This floor and low rear strip for a 25 kg laboratory cabinet, 300 a year, may weigh 2.2 kg and meets ethanol and water leaks. From the front left corner at bench level (x right, y back, z up), the underside is at z 15, between walls at x 1.5 and 368.5, a front at y 1.5 and 20 mm rear flanges at y 377; a cover laps the strip above z 103, and a pump bay's back crosses from x/y 272/29.1 to 340.9/98, between 20 mm wall flanges with their inner faces at x 270.5 and y 99.5. It takes, at x/y, M6 feet at 14/14, 250/14, 14/355 and 345/355, bay screws at 289.5/56.5 and 313.5/80.5, M4 earth studs at 195/60 and 28/270, and M4 valve studs 18 mm either side of 70/285, 120/285 and 215/285; at x/z, M10 unions at 70/80 and 120/80, M14 unions at 215/80, 285/88, 250/52 and 285/52 and a 20 x 48 data port at 168/62.

The floor carries the cabinet and also closes the back below the cover, so one sheet does both: 1.5 mm DC01 steel, laser-cut, bent once and powder-coated after welding. It weighs about 0.162 m² x 11.8 kg/m² = 1.9 kg. Sheet of 2 mm would weigh 2.5 kg and break the limit.

The upstand ends at z 115, so the cover laps it by 12 mm. It is 330 mm wide and fills the space between the wall flanges in their own plane, which gives the cover a flat seat. The lowest opening in it, for the data port, starts at z 38, 20 mm above the bend, and so keeps its shape.

The front right corner is cut off at 45°, which leaves 0.35 mm to the back of the pump bay. Three 6.6 mm drain holes on the right let leaked water out onto the bench, where it is seen, instead of collecting under the fittings.

The part in OpenSCAD (millimetres):

```openscad
// Base.

$fn = 96;

WIDTH = 370;
DEPTH = 380;
FLOOR = 15;
SHEET = 1.5;
BEND_R = 1.5;
FLANGE = 20;
CORNER = 98;                                // what the pump bay takes off front and side
FRONT_END = WIDTH - CORNER;
BACK = DEPTH - SHEET;
FEET = [[14, 14], [250, 14], [14, 355], [345, 355]];
UPSTAND = 115;
DATA = [168, 62];
DATA_CUT = [20, 48];
VALVE_Z = 80;
GAS_INLETS = [[70, VALVE_Z], [120, VALVE_Z]];  // air and CO2
WATER_INLETS = [[215, VALVE_Z], [285, 88], [250, 52], [285, 52]];  // reactor in and out, condenser in and out
VALVES = [for (p = concat(GAS_INLETS, [WATER_INLETS[0]])) [p[0], 285]];  // on the base
EARTH_STUDS = [[195, 60], [28, 270]];       // on the base
DRAINS = [[330, 180], [330, 260], [290, 340]];  // under the water fittings
VALVE_PITCH = 36;
BASE_STUDS = [for (p = VALVES, s = [-1, 1]) [p[0] + s * VALVE_PITCH / 2, p[1]]];
BAY_RECESS = 26;
BAY_RIM = 4;
BAY_WALL = 5;
BAY_SCREWS = [[-17, -12], [17, -12]];
eps = 0.01;

ZONE = BEND_R + SHEET;                      // how far a bend reaches from its corner

notch = BAY_RECESS + BAY_WALL * sqrt(2) - BAY_RIM - SHEET + 0.5;
x = FRONT_END - SHEET;
y = CORNER + SHEET;
right = WIDTH - SHEET;

// A point on the base, from its place along the bay's diagonal face and out of it.
function bay(along, out) =
    let (middle = (CORNER - BAY_RIM + BAY_RECESS) / 2)
    [WIDTH - middle + (along + out) / sqrt(2), middle + (along - out) / sqrt(2)];

function arc(centre, r, from, to, steps = 24) =
    [for (i = [0 : steps]) let (a = from + (to - from) * i / steps) centre + r * [cos(a), sin(a)]];

// Floor and upstand, with the bend between them.
module folded() {
    bend = [BACK - ZONE, FLOOR + ZONE];
    translate([SHEET, 0, 0])
        rotate([90, 0, 90])
            linear_extrude(WIDTH - 2 * SHEET)
                polygon(concat(
                    [[SHEET, FLOOR]],
                    arc(bend, BEND_R + SHEET, -90, 0),
                    [[BACK, UPSTAND], [BACK - SHEET, UPSTAND]],
                    arc(bend, BEND_R, 0, -90),
                    [[SHEET, FLOOR + SHEET]]
                ));
}

// Cuts an outline through the floor.
module through_floor() {
    translate([0, 0, FLOOR - eps])
        linear_extrude(SHEET + 2 * eps)
            children();
}

// Cuts an outline, drawn in x and z, through the upstand.
module through_back() {
    translate([0, BACK + eps, 0])
        rotate([90, 0, 0])
            linear_extrude(SHEET + 2 * eps)
                children();
}

module holes(d, at) {
    for (p = at)
        translate(p)
            circle(d = d);
}

// A rectangle with round corners.
module pad(at, size, r) {
    translate(at)
        offset(r = r)
            square([size[0] - 2 * r, size[1] - 2 * r], center = true);
}

difference() {
    folded();

    through_floor() {
        polygon([
            [x - 2 - SHEET, 0], [WIDTH, 0], [WIDTH, y + 2 + SHEET], [right - 2, y],
            [WIDTH - notch, y], [x, notch], [x, SHEET + 2]
        ]);
        polygon([[0, 0], [5, 0], [0, 5]]);
    }

    for (x0 = [0, WIDTH - FLANGE])
        translate([x0, BACK - ZONE - 1, 0])
            cube([FLANGE, DEPTH - BACK + ZONE + 1, UPSTAND + eps]);

    through_floor() {
        holes(6.6, concat(FEET, DRAINS));
        holes(4, concat(BASE_STUDS, EARTH_STUDS, [for (p = BAY_SCREWS) bay(p[0], p[1])]));
    }

    through_back() {
        holes(10.4, GAS_INLETS);
        holes(14.4, WATER_INLETS);
        pad(DATA, DATA_CUT, 1);
    }
}
```
